A camera hangs beside a robot's wrist, and its lower half needs a removable cover. All outlines are two half circles with centres 16 mm apart, joined by straight sides. Depths are from the edge of the hood above.

- Hood edge: 28.75 mm radius. A foam strip between hood and cover is pressed to 2 mm.
- Metal shelf: 26.4 mm radius, underside at 4 mm. It should centre the cover's upper end.
- Front bezel: meets the cover at 59 mm, 25.5 mm radius, with a locating lip of 23.4 mm radius inside. It carries a lamp, and the two are 10 mm deep together. The lamp's leads run up through the cover, and let the unscrewed bezel hang about 60 mm lower.
- Four posts between shelf and bezel, 13 mm and 22 mm from the middle, take the screws that pull the bezel up.
- The camera is 29 mm square and must be reachable for service.
- People may bump into it. IP54, 0 to 50 °C. 1,000 a year.

The bezel's screws already pull everything together, so this cover needs no fastening of its own. It is a plain open sleeve, clamped between a foam strip at the hood and another at the bezel, and it slides off once the bezel is unscrewed. The bezel stays on its lamp's leads and, turned on edge, passes through the sleeve: 51 × 10 mm through an opening of 63 × 47 mm.

I mould it in PC-ABS, which stands knocks and matches a painted arm without paint. The wall is 2 mm throughout, so it cools evenly and has no thick spots to sink.

The sleeve is 56.5 mm long. Its radius falls from 28.75 mm at the hood to 25.5 mm at the bezel. That taper of about 3° joins both outlines flush and lets the sleeve leave a simple core and cavity with no slides.

The upper 2 mm overlap the shelf with about 0.3 mm of play all round. At the front the bezel's lip enters with 0.1 mm. Both ends are located without any ribs or clips.

If the sleeve met the bezel plastic on plastic, with no seal, the front joint would miss IP54. So the sleeve ends 0.5 mm short of the bezel, at 58.5 mm, and a 1 mm strip of closed-cell foam is pressed in between. The strip is as wide as the wall and stuck to the sleeve's edge, so it comes off with the sleeve and leaves the opening free. The bezel's lip is 1.5 mm high and still enters by about 1 mm.

The model, in FreeCAD:

```python
"""Pod sleeve, the cover round the camera. z points up, and the hood's edge lies at z = -48."""

import FreeCAD as App
import Part
from FreeCAD import Vector

GASKET_T = 2
POD_R = 28.5
POD_HALF = 8
POD_WALL = 2
POD_FRONT_R = 25.5
POD_SEAM_Z = -48
POD_FRONT_Z = -107
SLEEVE_TOP = POD_SEAM_Z - GASKET_T
FRONT_GASKET_T = 0.5  # a 1 mm strip of closed-cell foam, pressed between sleeve and bezel
SLEEVE_END = POD_FRONT_Z + FRONT_GASKET_T
POD_DRAFT = 0.25


def half_section(points):
    vectors = [Vector(r, 0, z) for r, z in points]
    return Part.Face(Part.makePolygon(vectors + vectors[:1]))


def pod_body(side):
    """A half section turned round each of the pod's two centres, and drawn straight between them."""
    parts = []
    for way in (1, -1):
        half = side.translated(Vector(0, POD_HALF, 0))
        half.rotate(Vector(0, 0, 0), Vector(0, 0, 1), 90 - 90 * way)
        parts.append(half.revolve(Vector(0, way * POD_HALF, 0), Vector(0, 0, 1), 180))
        parts.append(half.extrude(Vector(0, -way * 2 * POD_HALF, 0)))
    return parts[0].multiFuse(parts[1:]).removeSplitter()


def sleeve_section(inset=0.0):
    return half_section([(0, SLEEVE_TOP), (0, SLEEVE_END), (POD_FRONT_R - inset, SLEEVE_END), (POD_R + POD_DRAFT - inset, SLEEVE_TOP)])


sleeve = pod_body(sleeve_section())
sleeve = sleeve.cut(pod_body(sleeve_section(POD_WALL)))

result = sleeve.removeSplitter()
Part.show(result)
```
